Background: a planetary gearhead, 52 mm round, has to be joined to a motor with a 42 mm square face. Datum: the gearhead's rear face.

Gearhead side:
- Bore 35.5, 3.7 deep, then gear teeth with tips at 32.6.
- A loose thrust ring, 32.4 outside and 0.5 thick, has its rear face 4 in front of the datum and must stay among the teeth.
- Four M4 screws on a 42 circle, in line with the middles of the motor's sides, reach 6 behind the datum and clamp the whole gearhead. A 3 mm dowel clocks the joint on that circle, 22.5° from a screw.

Motor side:
- Face 7 behind the datum; pilot 21.96, 2 high; four M3 threads on a 31 mm square.
- Its pinion, 10.2 over the tips, reaches 10.6 in front of the datum and is already fitted.

Grease must not creep out at the joint. Motor torque is 0.22 N·m. We build 1,500 a year.

The torque is tiny; what loads this plate is the clamping. It is turned from aluminium 6061 and anodised black.

The body is 7 mm thick and tapped right through for the M4 screws, so they hold over 6 mm, one and a half diameters. The M3 screws go in from the gearhead side, before the two halves meet. Their heads lie in counterbores 4 deep, below the joint face, with 3 mm of metal under them.

A 35.46 spigot centres the gearhead, and a groove in it takes an O-ring against grease. In front of the spigot a 31 mm nose, 0.5 high, reaches 0.3 into the teeth. Without it the thrust ring could slide back out of the teeth that centre it.

A 22 mm bore takes the motor's pilot and ends at a 2 mm web. The 12 mm hole in the web passes over the pinion.

CAD program (CadQuery, mm):

```python
"""Adapter.

z = 0 is the front end of the nose, and z points to the motor; the gearhead's rear face, the datum, is at z = 4.
Sizes that end in _AT are millimetres behind the gearhead's front face.
"""

import math
import cadquery as cq

BODY_D = 52
EDGE = 0.3  # broken edges
LEAD = 0.5  # chamfer of the spigot's end and of the body's rear edge
SLIP = 0.04  # clearance of spigots, taken off the shaft
DOWEL_PRESS = 0.02
DRILL_POINT = 140  # carbide drills
REAMING, REAMER_ROOM = 0.2, 0.6  # a reamed hole is drilled this much smaller and deeper
BOLT_CIRCLE = 42
TIE = 4
SPIGOT_D = 35.5  # the gearhead's bore; the spigot is smaller by SLIP
O_RING_D = 34  # on the spigot, inside the circle of M4 holes, squeezed by a quarter
O_GROOVE_W, O_GROOVE_OFF = 1.5, 0.9  # its groove, and how far that lies from the joint face
DOWEL_D = 3
DOWEL_HOLE_L = 5
DOWEL_ANGLE = 22.5
DOWEL_SEAT_D = DOWEL_D - DOWEL_PRESS
BALL_W = 7
BALL_AT = 36.8
SHOULDER_AT = BALL_AT + BALL_W
SHOULDER_L = 0.5
FACE = {1: 6, 2: 6, 3: 14}
CARRIER_T = {1: 4, 2: 4, 3: 8}
END_PLAY = 0.2  # on each side of a planet
THRUST_T = 0.5
STAGE_L = {stage: CARRIER_T[stage] + FACE[stage] + 2 * END_PLAY + THRUST_T for stage in FACE}
CARRIER_AT = {3: SHOULDER_AT + SHOULDER_L}
CARRIER_AT[2] = CARRIER_AT[3] + STAGE_L[3]
CARRIER_AT[1] = CARRIER_AT[2] + STAGE_L[2]
ADAPTER_AT = CARRIER_AT[1] + STAGE_L[1]
ADAPTER_NOSE_D, ADAPTER_NOSE_L, ADAPTER_SPIGOT_L = 31, 0.5, 3.5  # the nose keeps the thrust ring among the teeth
RING_END_AT = ADAPTER_AT + ADAPTER_NOSE_L + ADAPTER_SPIGOT_L
MOTOR_AT = 100
PILOT_D = 22
SCREW_SQUARE = 31
MOTOR_HOLE_D = 3.4
MOTOR_BORE_D = 6
ADAPTER_L = MOTOR_AT - ADAPTER_AT
ADAPTER_BORE, ADAPTER_WEB, ADAPTER_SCREW_AT = 12, 2, 97


def polar(radius, angle):
    return radius * math.cos(math.radians(angle)), radius * math.sin(math.radians(angle))


def point_length(d):
    return d / 2 / math.tan(math.radians(DRILL_POINT / 2))


def turned(points):
    """The solid of revolution about z of a section given as (radius, z)."""
    return cq.Workplane("XZ").polyline(points).close().revolve(360, (0, 0), (0, 1))


def blind_hole(d, depth, sink_d, core_d, core_depth):
    """The room of a countersunk blind hole along +z; a reamed one goes on at its drill's size."""
    return turned([
        (0, 0),
        (sink_d / 2, 0),
        (d / 2, (sink_d - d) / 2),
        (d / 2, depth),
        (core_d / 2, depth),
        (core_d / 2, core_depth),
        (0, core_depth + point_length(core_d)),
    ])


face = RING_END_AT - ADAPTER_AT
spigot_r = (SPIGOT_D - SLIP) / 2
groove_end = face - O_GROOVE_OFF

adapter = turned([
    (ADAPTER_BORE / 2, 0),
    (ADAPTER_NOSE_D / 2, 0),
    (ADAPTER_NOSE_D / 2, ADAPTER_NOSE_L),
    (spigot_r - LEAD, ADAPTER_NOSE_L),
    (spigot_r, ADAPTER_NOSE_L + LEAD),
    (spigot_r, groove_end - O_GROOVE_W),
    (O_RING_D / 2, groove_end - O_GROOVE_W),
    (O_RING_D / 2, groove_end),
    (spigot_r, groove_end),
    (spigot_r, face),
    (BODY_D / 2 - EDGE, face),
    (BODY_D / 2, face + EDGE),
    (BODY_D / 2, ADAPTER_L - LEAD),
    (BODY_D / 2 - LEAD, ADAPTER_L),
    (PILOT_D / 2 + EDGE, ADAPTER_L),
    (PILOT_D / 2, ADAPTER_L - EDGE),
    (PILOT_D / 2, ADAPTER_WEB),
    (ADAPTER_BORE / 2, ADAPTER_WEB),
])

# screw holes, from the joint face towards the motor
joint = cq.Workplane(cq.Plane(origin=(0, 0, face), xDir=(1, 0, 0), normal=(0, 0, -1)))
adapter = (
    adapter.copyWorkplane(joint)
    .polarArray(BOLT_CIRCLE / 2, 0, 360, 4)
    .cskHole(TIE, TIE + 2 * EDGE, 90)
)
adapter = (
    adapter.copyWorkplane(joint)
    .rarray(SCREW_SQUARE, SCREW_SQUARE, 2, 2)
    .cboreHole(MOTOR_HOLE_D, MOTOR_BORE_D, ADAPTER_SCREW_AT - RING_END_AT)
)

# the clocking dowel's hole
dowel_hole = blind_hole(
    DOWEL_SEAT_D, DOWEL_HOLE_L, DOWEL_D + 2 * EDGE, DOWEL_D - REAMING, DOWEL_HOLE_L + REAMER_ROOM
)
adapter = adapter.cut(dowel_hole.translate((*polar(BOLT_CIRCLE / 2, DOWEL_ANGLE), face)))

result = adapter
```
